Wanted: the pipe that spreads cleaning water evenly along the front roller of a scrubbing deck. One per machine, 200 a year.

1. The roller is 790 mm long and lies below the deck's 3 mm stainless roof. The pipe lies on that roof.
2. The roof has eight 6 mm holes in a row, 98 mm apart and centred on the deck.
3. The deck's end plates, 794 mm apart inside, can close the pipe's ends.
4. Near the middle, a rib crosses over the pipe. Its opening is 16 mm wide and 15 mm high.
5. Water arrives 110 mm left of the centre, through a nipple with a 7.9 mm spigot. It comes from behind, 20° above the horizontal.
6. The pump gives up to 3 L/min.
7. Detergent, constant wet.

Even flow needs a pipe that is wide compared with its jets. The rib's opening allows 14 mm, so I take 14 × 1.5 tube, with a bore of 11 mm. Its 95 mm² is nearly seven times the area of eight 1.5 mm jets, 14 mm². Even with all of the 3 L/min going one way, the water moves at only 0.5 m/s in the bore, against 3.5 m/s in the jets. The far jets therefore get almost the same pressure as the near ones.

The jets are drilled through the lower wall, one over each hole in the roof. The inlet is an 8 mm hole, turned 70° back from the top to suit the nipple.

The tube is stainless steel 304, so that it can be welded into the stainless deck and stand detergent. It is sawn square at 794 mm, and the end plates close it, which saves two plugs. A jig sets all nine holes.

The model, in build123d:

```python
"""Spray bar."""

import math
from build123d import *

DECK_X = 397
SPRAY_D = 14
SPRAY_WALL = 1.5
JET_D = 1.5
NIPPLE_X = 110
NIPPLE_TILT = 70
sin = lambda degrees: math.sin(math.radians(degrees))
cos = lambda degrees: math.cos(math.radians(degrees))
tilt = lambda origin, degrees: Plane(origin, x_dir=(1, 0, 0), z_dir=(0, sin(degrees), cos(degrees)))
DOWN = (0, 0, -1)
LEFT = (1, 0, 0)
FOOT = (Align.CENTER, Align.CENTER, Align.MIN)


def facing(point, way):
    """A place whose z axis looks that way."""
    return Plane(point, x_dir=(0, 1, 0) if abs(way[0]) > 0.9 else Vector(1, 0, 0) - Vector(way) * way[0], z_dir=way).location


def drill(places, d, depth, above=0):
    """Round holes down from each place, in the part that is being built."""
    with Locations(*[at * Pos(0, 0, -depth) for at in places]):
        Cylinder(d / 2, depth + above, align=FOOT, mode=Mode.SUBTRACT)


def rod(d, z0, z1, at=Pos(), mode=Mode.ADD):
    with Locations(at * Pos(0, 0, min(z0, z1))):
        Cylinder(d / 2, abs(z1 - z0), align=FOOT, mode=mode)


def bore(d, z0, z1, at=Pos()):
    rod(d, z0, z1, at, Mode.SUBTRACT)


SPRAY_JETS, NIPPLE = [facing((98 * (k - 3.5), 0, -SPRAY_D / 2), DOWN) for k in range(8)], tilt((NIPPLE_X, 0, 0), NIPPLE_TILT).location

with BuildPart() as bar:
    rod(SPRAY_D, -DECK_X, DECK_X, facing((0, 0, 0), LEFT))
    bore(SPRAY_D - 2 * SPRAY_WALL, -DECK_X, DECK_X, facing((0, 0, 0), LEFT))
    drill(SPRAY_JETS, JET_D, 3)
    drill([NIPPLE * Pos(0, 0, SPRAY_D / 2)], 8, SPRAY_D / 2)

result = bar.part
```
